The carrier's deck rises on four posts; this bush guides it on the two nearest the nose and also ends its travel. The tail's two bushes have bores slotted by 3 mm along the carrier, and guide across only.

Heights are from the top of the post's foot, with the deck down. The post is ground steel, 25 mm. The foot's boss is 34 mm across; a stop disc, 31 mm across, has its underside at 210 mm. An aluminium column moves with the deck. Its lower end is at 10 mm, it is 60 mm outside, and it has a 36 H7 bore 60 mm deep with two M6 threads 47 mm apart.

Travel is 140 mm, and the deck must hit solid stops 2 mm beyond each end. Allow 1 kN sideways, and 8 kN on a stop, half the lift's peak. No one will grease it, and cleaning water may reach it. We need 120 a year.

Travel sets the length: 210 mm less 140 mm of stroke and 2 mm at each end leaves 66 mm. The bush's own end faces are then the stops, with no extra parts.

Acetal runs dry on a ground post and hardly swells in water. The bore is 25.3 mm. That 0.3 mm of play, with the slotted bores at the tail, lets four posts work together without binding. A side load of 1 kN over 25 × 66 mm is only 0.6 MPa. On the stops, the smaller contact is under the disc, about 210 mm², so 8 kN gives 38 MPa, below acetal's yield of some 65 MPa.

The body is 35.92 mm, an easy fit in the column's bore. A flange 60 mm across and 8 mm thick closes the column's end and takes four M6 screws, so a worn bush can be replaced without the column. At the upper stop, though, the disc pushes the bush out of the column, and only these screws hold it, 5.5 mm outside the body. Under a 12 mm washer each screw bends about 23 mm of the flange's width. At 8 mm thick, two screws with 4 kN each would give some 90 MPa, over the yield; four with 2 kN each give 45 MPa. The column has threads for only two, so I ask its designer for two more M6, as deep as those, on the same 47 mm circle and a quarter turn from them. Bore and seat are turned in one chucking to keep them concentric, and the flange is drilled in a jig.

The model, in build123d:

```python
"""Guide bush. Its two ends are the lift's hard stops.

z = 0 is the flange's underside, 2 mm above the post's foot with the deck down. FOOT_TOP, POST_TOP, BUSH_Z and BUSH_TOP are heights from the floor.
"""

import math
from build123d import *

def ring(pcd, count, start=0):
    """Points evenly spaced on a circle."""
    return [(pcd / 2 * math.cos(a), pcd / 2 * math.sin(a)) for a in (math.radians(start + 360 * k / count) for k in range(count))]


CLEAR = {3: 3.4, 4: 4.5, 5: 5.5, 6: 6.6, 8: 9, 10: 11}  # ISO 273, medium
LEAD_IN = 0.5
PILOT_PLAY = 0.04  # off the body's radius, in the column's bore
STROKE, OVERRUN = 140, 2
NUT_D = 36
NUT_PCD = 47
BUSH_SCREWS = ring(NUT_PCD, 4)  # they alone hold the bush at the upper stop; two would overbend the flange
SLEEVE_D = 60
POST_D = 25
POST_TOP = 283
POST_PLAY = 0.3
FOOT_TOP = 73
BUSH_Z, BUSH_FLANGE_T = FOOT_TOP + OVERRUN, 8
BUSH_TOP = POST_TOP - STROKE - OVERRUN


def half_section(*corners):
    """The sketch of a turned piece through corners (radius, z), or (radius, z, chamfer)."""
    with BuildSketch(Plane.XZ) as sketch:
        Polygon(*[corner[:2] for corner in corners], align=None)
        for r, z, size in (corner for corner in corners if len(corner) == 3):
            chamfer(sketch.vertices().sort_by_distance((r, z, 0))[0], size)
    return sketch.sketch


def holes(places, d, depth=None):
    """Plain holes, right through or to a depth. A thread is drawn at its major diameter."""
    with Locations(*places):
        Hole(d / 2, depth)


bore, body, length = (POST_D + POST_PLAY) / 2, (NUT_D - 2 * PILOT_PLAY) / 2, BUSH_TOP - BUSH_Z
with BuildPart() as bush:
    revolve(half_section((bore, 0, 1), (SLEEVE_D / 2, 0, LEAD_IN), (SLEEVE_D / 2, BUSH_FLANGE_T, LEAD_IN), (body, BUSH_FLANGE_T), (body, length, 1), (bore, length, LEAD_IN)))
    holes(BUSH_SCREWS, CLEAR[6])

result = bush.part
```
